Two open mix tanks in the top of an ice cream machine share one hinged lid. Staff lift it several times a day with one hand and pour with both.

Datum: deck surface z = 0; x from the middle; y rearward from the cabinet's front.

- The tank rims stand 8 high and lie within x = ±185, y = 48 to 455.
- Delivery pipes, 12 thick, rise to z = 34; their centre lines run between x = 60 and 96 on both sides and y = 333 and 406.
- Hinge: a 6 mm rod at y = 492, z = 14, held by blocks whose inner faces are at x = ±208.
- Closed, the lid rests on 3 mm buffers at (±205, 40).
- It must open by 95 to 115° and stay there unaided. The deck behind is free.
- A knob, 32 across, glues into the front, on the middle line, by a 9.8 mm spigot 3 long.
- Splashes of milk, wiping with cleaner, 32 °C.
- 300 a year.

One hand lifts it, so it should be light: a 2.5 mm shell in ABS, 414 × 496. Injection moulding gives the even wall and also thickens the sides to 4 mm round the hinge holes. All walls have 1.5° of draft. The hinge holes and the knob's hole are drilled afterwards.

The sides are only 24 high. A roof at that height would have its underside 24.5 above the deck and foul the pipes, which reach 34. So it rises to a flat 189 × 210 in the middle, 44 above the lid's edge.

The front and rear walls are also 44 high. The front one gives room for the knob. The rear one is the stop: its top edge meets the deck when the lid has turned 105°. The lid's weight is then behind the rod and holds it open. The holes are 6.5 for the 6 mm rod.

CAD program (FreeCAD, mm):

```python
"""Lid. z = 0 is its lower edge, 3 above the deck; x and y are the brief's."""

import FreeCAD as App
import Part
from FreeCAD import Vector
from math import radians, tan

SIDES = (-1, 1)
HALF = 255
LID_X, LID_FRONT, LID_REAR, LID_GAP, LID_WALL = 207, 3, 499, 3, 2.5
LID_EAVES, LID_LIP, LID_CREST, LID_DRAFT, LID_FLAT = 24, 44, 7.5, 1.5, (189, 210)
LID_VALLEYS = (27, 485)
HINGE_Y = 492
HINGE_H = 14
KNOB_H = 22


def rod(d, start, end):
    axis = Vector(*end) - Vector(*start)
    return Part.makeCylinder(d / 2, axis.Length, Vector(*start), axis)


def rect(width, depth, x, y, z):
    corners = [(-1, -1), (1, -1), (1, 1), (-1, 1), (-1, -1)]
    return Part.makePolygon([Vector(x + i * width / 2, y + j * depth / 2, z) for i, j in corners])


def lid_form(inset):
    """The lid's outside for inset = 0, its hollow for inset = the wall."""
    (front, rear), lean = LID_VALLEYS, tan(radians(LID_DRAFT))
    x, y, height = LID_X - inset, (LID_REAR - LID_FRONT) / 2 - inset, LID_LIP - inset
    draw = height * lean
    # a wedge narrows along y, so it is stood up
    body = Part.makeWedge(-x, 0, -y, -y + draw, -x + draw, x, height, y, y - draw, x - draw)
    body = body.rotated(Vector(0, 0, 0), Vector(1, 0, 0), 90)
    body = body.translated(Vector(0, (LID_FRONT + LID_REAR) / 2, 0))

    profile = [(front, LID_EAVES), (rear, LID_EAVES), (LID_REAR - LID_CREST, LID_LIP), (LID_FRONT + LID_CREST, LID_LIP)]
    valley = Part.Face(Part.makePolygon([Vector(-LID_X, py, pz) for py, pz in profile + profile[:1]]))
    if inset:
        valley = valley.makeOffset2D(inset, 2)  # 2: sharp corners

    middle = (front + rear) / 2
    eaves = rect(2 * (LID_X - inset - LID_EAVES * lean), rear - front, 0, middle, LID_EAVES - inset)
    flat = rect(*LID_FLAT, 0, middle, LID_LIP - inset)
    roof = Part.makeLoft([eaves, flat], True, True)

    body = body.cut(valley.extrude(Vector(2 * LID_X, 0, 0))).fuse(roof).removeSplitter()
    if inset:  # bosses for the hinge rod
        spread = 2 * LID_LIP * lean
        for s in SIDES:
            foot = rect(8, 16, s * LID_X, HINGE_Y, 0)
            head = rect(8 + spread, 16 + spread, s * LID_X, HINGE_Y, LID_LIP)
            body = body.cut(Part.makeLoft([foot, head], True, True))
    return body


result = (
    lid_form(0)
    .cut(lid_form(LID_WALL))
    .cut(rod(6.5, (-HALF, HINGE_Y, HINGE_H - LID_GAP), (HALF, HINGE_Y, HINGE_H - LID_GAP)))
    .cut(rod(10, (0, 0, KNOB_H), (0, 10, KNOB_H - 10 * tan(radians(LID_DRAFT)))))
    .removeSplitter()
)
Part.show(result)
```
